- Keeps the light of 47 small lamps apart, so each lights only its own mark on a smoked panel.
- Datum: top of the circuit board, z = 0; x, y from the unit's centre.
- Panel underside: z = 7.5. Around the mask, an opening of 64.4 x 47.4 mm centred at (5, 11).
- Board: 1.6 mm thick, 2 mm locating holes at (−24, 4) and (33, −4).
- Marks are 1.5 mm wide:
  - four seven-segment digits at x = ±6.6 and ±18.8, y = 18.5, segment lines 7 x 11 mm apart; colon between;
  - nine level marks, 4.6 mm long, 5.8 degrees apart on R 58, lowest at (0, −8.5);
  - three battery marks round (18, 30.5), 3 mm apart;
  - three mode marks at y = 4, 12.8 mm apart;
  - two run marks at x = 33, y = 14.5 and 22.5.
- No load but its own weight. 30,000 a year.

Stray light has two ways out: sideways at the board, and through the gap under the panel. A plate 1.2 mm thick, 64 x 47 mm, closes the opening just under the panel, 0.2 mm clear so that it never lifts it. From the plate, tunnels reach 6.1 mm down to the board round every lamp.

White ABS throws the light up the tunnel instead of swallowing it. Separate tubes for 47 lamps would leave slivers of steel between them, so each digit is one block with shared walls, and so are the level bar and the battery marks. Outer walls are 0.9 mm at the foot and 1.1 at the plate, which is the mould's draft, with R 0.6 at the roots.

The windows start 1.7 mm wide at the board and are still just over 1.5 at the top, so with all parts centred they don't crop the marks. That spares only 0.04 mm a side, though, and the pins have 0.1 mm of play each way in their holes, the board 0.1 on its screws and the panel 0.2 in its recess: at worst a window shades 0.36 mm of a mark's edge. The panel must be centred with shims while it is glued, which leaves 0.16 at most. Two pegs with 1.8 mm pins locate the mask in the board's holes.

CAD program (CadQuery, mm):

```python
"""Light mask."""

import math
import cadquery as cq

UNIT_TOP = 55
RIB_DRAFT = 0.5
PLAY = 0.2
PANEL_T = 1.5
DECK_TOP = UNIT_TOP - PANEL_T
DIGIT_XS, DIGIT_Y, DIGIT_W, DIGIT_H, STROKE = (-18.8, -6.6, 6.6, 18.8), 18.5, 7, 11, 1.5
BAR_Y, BAR_R, BAR_STEP, BAR_MARK_L, LEVELS = -8.5, 58, 5.8, 4.6, 9
CHARGE_AT, CHARGE_PITCH, MODE_PITCH, MODE_Y, RUN_X, MARK_L = (18, 30.5), 3, 12.8, 4, 33, 3.6
WINDOW_AT, WINDOW_W, WINDOW_D, MASK_T = (5, 11), 64, 47, 1.2
TUNNEL_WALL, TUNNEL_DRAFT, TUNNEL_ROOT_R, TUNNEL_CORNER_R, COLON_WEB_H = 1.15, 1, 0.6, 0.8, 9.2
MASK_PEGS, PEG_D = [(-24, 4), (33, -4)], 2
BOARD_TOP = 46
BOARD_T = 1.6


def tan(degrees):
    return math.tan(math.radians(degrees))


def post(d, low, high, draft=RIB_DRAFT):
    """A boss of diameter d at high, which widens towards low."""
    return (
        cq.Workplane("XY", origin=(0, 0, low))
        .circle(d / 2 + abs(high - low) * tan(draft))
        .extrude(high - low, taper=draft)
    )


MODE_MARKS, RUN_MARKS = [(MODE_PITCH * k, MODE_Y, 0, 5) for k in (-1, 0, 1)], [(RUN_X, DIGIT_Y + v, 90, MARK_L) for v in (4, -4)]


def lights():
    """Every lit window of the display: (x, y, heading, length)."""
    w, h = DIGIT_W / 2, DIGIT_H / 2
    seven = [(0, h, 0, 5), (w, h / 2, 90, 4.2), (w, -h / 2, 90, 4.2), (0, -h, 0, 5), (-w, -h / 2, 90, 4.2), (-w, h / 2, 90, 4.2), (0, 0, 0, 5)]
    digits = [(x + u, DIGIT_Y + v, turn, length) for x in DIGIT_XS for u, v, turn, length in seven]
    colon = [(0, DIGIT_Y + v, 90, 2.6) for v in (2.2, -2.2)]
    turns = [BAR_STEP * (k - (LEVELS - 1) / 2) for k in range(LEVELS)]
    bar = [(BAR_R * math.sin(math.radians(a)), BAR_Y + BAR_R * (1 - math.cos(math.radians(a))), a, BAR_MARK_L) for a in turns]
    battery = [(CHARGE_AT[0] + CHARGE_PITCH * k, CHARGE_AT[1], 90, MARK_L) for k in (-1, 0, 1)]
    return digits + colon + bar + battery + MODE_MARKS + RUN_MARKS


def light_windows(grow=0):
    windows = cq.Workplane("XY")
    for x, y, turn, length in lights():
        windows.add(
            cq.Workplane("XY", origin=(x, y, 0))
            .slot2D(length + 2 * grow, STROKE + 2 * grow, turn)
            .extrude(MASK_H, taper=RIB_DRAFT)
        )
    return windows


MASK_H = DECK_TOP - BOARD_TOP - PLAY
under = MASK_H - MASK_T
wide = STROKE + 2 * TUNNEL_WALL
draft_in = under * tan(TUNNEL_DRAFT)


def middle_outline(z, inset):
    """The two middle digits and the web between them, which carries the colon."""
    corner_r = DIGIT_W / 2
    side = (DIGIT_W + wide) / 2 - corner_r
    near, far = DIGIT_XS[2] - side, DIGIT_XS[2] + side
    cy = (DIGIT_H + wide) / 2 - corner_r
    # centre of the fillet between web and digit
    reach = corner_r + TUNNEL_CORNER_R
    fy = COLON_WEB_H / 2 + TUNNEL_CORNER_R
    fx = near - math.sqrt(reach**2 - (fy - cy) ** 2)

    r, web = corner_r - inset, COLON_WEB_H / 2 - inset
    tx, ty = near + (fx - near) * r / reach, cy + (fy - cy) * r / reach
    outline = cq.Workplane("XY", origin=(0, DIGIT_Y, z)).moveTo(-fx, web)
    for s in (1, -1):
        outline = (
            outline.lineTo(s * fx, s * web)
            .tangentArcPoint((s * tx, s * ty), relative=False)
            .tangentArcPoint((s * near, s * (cy + r)), relative=False)
            .lineTo(s * far, s * (cy + r))
            .tangentArcPoint((s * (far + r), s * cy), relative=False)
            .lineTo(s * (far + r), -s * cy)
            .tangentArcPoint((s * far, -s * (cy + r)), relative=False)
            .lineTo(s * near, -s * (cy + r))
            .tangentArcPoint((s * tx, -s * ty), relative=False)
            .tangentArcPoint((s * fx, -s * web), relative=False)
        )
    return outline.close().val()


def bar_outline(z, inset):
    """The curved slot round the level bar."""
    sweep = BAR_STEP * (LEVELS - 1) + math.degrees((BAR_MARK_L - STROKE) / BAR_R)
    a, r = math.radians(sweep / 2), wide / 2 - inset

    def at(radius, angle):
        return (radius * math.sin(angle), -radius * math.cos(angle))

    return (
        cq.Workplane("XY", origin=(0, BAR_Y + BAR_R, z))
        .moveTo(*at(BAR_R + r, -a))
        .threePointArc(at(BAR_R + r, 0), at(BAR_R + r, a))
        .tangentArcPoint(at(BAR_R - r, a), relative=False)
        .tangentArcPoint(at(BAR_R - r, -a), relative=False)
        .tangentArcPoint(at(BAR_R + r, -a), relative=False)
        .close()
        .val()
    )


def tunnel_walls():
    """The walls round the lamps. Each digit, the level bar and the battery marks have one block of tunnels; a web between the middle digits carries the colon."""
    top = (0, 0, under)
    walls = (
        cq.Workplane("XY", origin=top)
        .pushPoints([(x, DIGIT_Y) for x in (DIGIT_XS[0], DIGIT_XS[3])])
        .rect(wide, DIGIT_H + wide - DIGIT_W)
        .offset2D(DIGIT_W / 2)
        .extrude(-under, taper=TUNNEL_DRAFT)
    )
    middle = cq.Solid.makeLoft([middle_outline(0, draft_in), middle_outline(under, 0)], True)
    wells = (
        cq.Workplane("XY")
        .pushPoints([(x, DIGIT_Y + v) for x in DIGIT_XS for v in (DIGIT_H / 4, -DIGIT_H / 4)])
        .rect(DIGIT_W - wide - 2 * TUNNEL_CORNER_R, DIGIT_H / 2 - wide - 2 * TUNNEL_CORNER_R)
        .offset2D(TUNNEL_CORNER_R + draft_in)
        .extrude(under, taper=TUNNEL_DRAFT)
    )
    walls = walls.union(cq.Workplane(obj=middle)).cut(wells)

    bar = cq.Solid.makeLoft([bar_outline(0, draft_in), bar_outline(under, 0)], True)
    battery = (
        cq.Workplane("XY", origin=top)
        .center(*CHARGE_AT)
        .rect(2 * CHARGE_PITCH, MARK_L + 2 * TUNNEL_WALL - wide)
        .offset2D(wide / 2)
        .extrude(-under, taper=TUNNEL_DRAFT)
    )
    walls = walls.union(cq.Workplane(obj=bar)).union(battery)
    for x, y, turn, length in MODE_MARKS + RUN_MARKS:
        walls = walls.union(
            cq.Workplane("XY", origin=(x, y, under))
            .slot2D(length + 2 * TUNNEL_WALL, wide, turn)
            .extrude(-under, taper=TUNNEL_DRAFT)
        )
    return walls


peg = post(PEG_D + 1.4, under, 0).union(cq.Workplane("XY").circle(PEG_D / 2 - 0.1).extrude(-BOARD_T))
mask = (
    cq.Workplane("XY", origin=(*WINDOW_AT, under))
    .box(WINDOW_W, WINDOW_D, MASK_T, centered=(True, True, False))
    .edges("|Z")
    .fillet(2)
    .union(tunnel_walls())
)
for x, y in MASK_PEGS:
    mask = mask.union(peg.translate((x, y, 0)))

# every edge of the underside but its outer rim
x, y = WINDOW_AT
inside = cq.selectors.BoxSelector(
    (x - WINDOW_W / 2 + 0.1, y - WINDOW_D / 2 + 0.1, under - 0.1),
    (x + WINDOW_W / 2 - 0.1, y + WINDOW_D / 2 - 0.1, under + 0.1),
    boundingbox=True,
)
mask = mask.edges(inside).fillet(TUNNEL_ROOT_R)
mask = mask.cut(light_windows(0.1))

result = mask
```
